A switchgear cabinet needs a closed recess behind an opening in its 3 mm steel side, where a folding switch handle is stowed and used. Take the switch shaft's axis as datum, with distances toward the rear and up as positive. The opening runs from -180 to +55 mm and from -67 to +62 mm. The handle's spindle passes through the recess in a bush with a 32 mm seat on the axis, and hand force loads that bush sideways with about 2 kN. A snap-in window for a 25 mm hole sits at -108.6, +46.1 mm and shows a position flag, which swings 57 mm behind the side's inner face. The cover's locking pawl reaches down to -75 mm behind the side. The recess is earthed, faces live equipment and must keep rain and wire out. We need 300 a year.

The recess has to seal the opening, hold a bearing and stay clear of the flag. I fold it as a five-sided box from 3 mm mild steel S235, laser-cut. It is welded to the side and powder coated with it.

It is 52 mm deep, which leaves 5 mm to the flag. At 247 mm wide, its side walls stand 3 mm outside the opening's edges. At 170 mm high and centred on the shaft, its lower wall lies 7 mm below the pawl's tip.

The bush load acts in the plane of the floor, where the sheet is stiff, so the floor needs no thickening. The 32 mm seat is reamed after cutting and masked from the coat, since paint would spoil the press fit. The corners are left 0.5 mm open for folding, and where the bends meet, folding leaves a hole 3 mm square at each corner of the floor. These would let rain and wire through to the live equipment, so all four corners are welded shut over their full 52 mm depth, holes included, before the recess is coated. The seam to the side runs all round as well, since the closed recess can hold 15 mm of water before it spills out over the opening's lower edge. That edge lies 51 mm below the bush seat.

The model, in build123d:

```python
"""Right handle pocket, for the cabinet's right side as seen from the front.

The origin is the middle of the floor's inboard face, level with the shaft's axis and 62.5 mm in front of it.
x runs toward the cabinet's front, y outward to the side and z up, so the shaft's axis is at x = -62.5.
"""

from math import cos, radians, sin
from build123d import *

SHEET, BEND = 3, 3  # 11 gauge and its inside radius
CORNER_GAP = 0.5
COVER_Y = 267.5
POCKET_W, POCKET_H, POCKET_DEPTH = 247, 170, 52
SHAFT_Y = 330
SHAFT_Z = 665
BUSH_SEAT = 32
SIGN_R = 118
FLAG_WINDOW_AT = 157
FLAG_WINDOW_D = 25


def polar(radius, angle, centre=(0, 0)):
    return centre[0] + radius * cos(radians(angle)), centre[1] + radius * sin(radians(angle))


SHAFT = (SHAFT_Y, SHAFT_Z)
FLAG_WINDOW = polar(SIGN_R, FLAG_WINDOW_AT, SHAFT)
PLANES = {"x": Plane.YZ, "y": Plane.XZ, "z": Plane.XY}
X, Y, Z = Vector(1, 0, 0), Vector(0, 1, 0), Vector(0, 0, 1)
WAYS = {"x": X, "y": Y, "z": Z}


def boss(sketch, along, start, end, mode=Mode.ADD):
    """Extrudes a sketch along an axis. It is drawn in (y, z) for x, (x, z) for y and (x, y) for z."""
    extrude(Pos(WAYS[along] * min(start, end)) * (PLANES[along] * sketch), amount=abs(end - start), dir=WAYS[along], mode=mode)


def cut(sketch, along, start, end):
    boss(sketch, along, start, end, Mode.SUBTRACT)


def rounds(diameter, *centres):
    with BuildSketch() as sketch:
        with Locations(*(centres or [(0, 0)])):
            Circle(diameter / 2)
    return sketch.sketch


def rect(width, height, *centres, r=0):
    with BuildSketch() as sketch:
        with Locations(*(centres or [(0, 0)])):
            RectangleRounded(width, height, r) if r else Rectangle(width, height)
    return sketch.sketch


def folded(*line, t=SHEET, r=BEND):
    """The section of a folded strip about its centre line, with inside radius r."""
    with BuildSketch() as sketch:
        with BuildLine():
            FilletPolyline(*line, radius=r + t / 2)
        trace(line_width=t)
    return sketch.sketch


def pan(width, height, depth, t=SHEET, z=0, closed=True):
    """A sheet with four flanges toward +y; its outer face is y = 0. Closed corners overlap and are left a hair open."""
    w, h, bend = width / 2, height / 2, 2 * t
    boss(folded((t / 2 - w, depth), (t / 2 - w, t / 2), (w - t / 2, t / 2), (w - t / 2, depth), t=t, r=t), "z", z - h + bend, z + h - bend)
    boss(folded((depth, z - h + t / 2), (t / 2, z - h + t / 2), (t / 2, z + h - t / 2), (depth, z + h - t / 2), t=t, r=t), "x", bend - w, w - bend)
    if closed:
        boss(rect(t, height, (t / 2 - w, z), (w - t / 2, z)), "y", bend, depth)
        boss(rect(width - 2 * (t + CORNER_GAP), t, (0, z - h + t / 2), (0, z + h - t / 2)), "y", bend, depth)


with BuildPart() as piece:
    pan(POCKET_W, POCKET_H, POCKET_DEPTH)  # after folding, its corners are welded shut over their full depth, with the holes where the bends meet
    cut(rounds(BUSH_SEAT, (COVER_Y - SHAFT_Y, 0)), "y", 0, SHEET)
    cut(rounds(FLAG_WINDOW_D, (COVER_Y - FLAG_WINDOW[0], FLAG_WINDOW[1] - SHAFT_Z)), "y", 0, SHEET)

result = piece.part
```
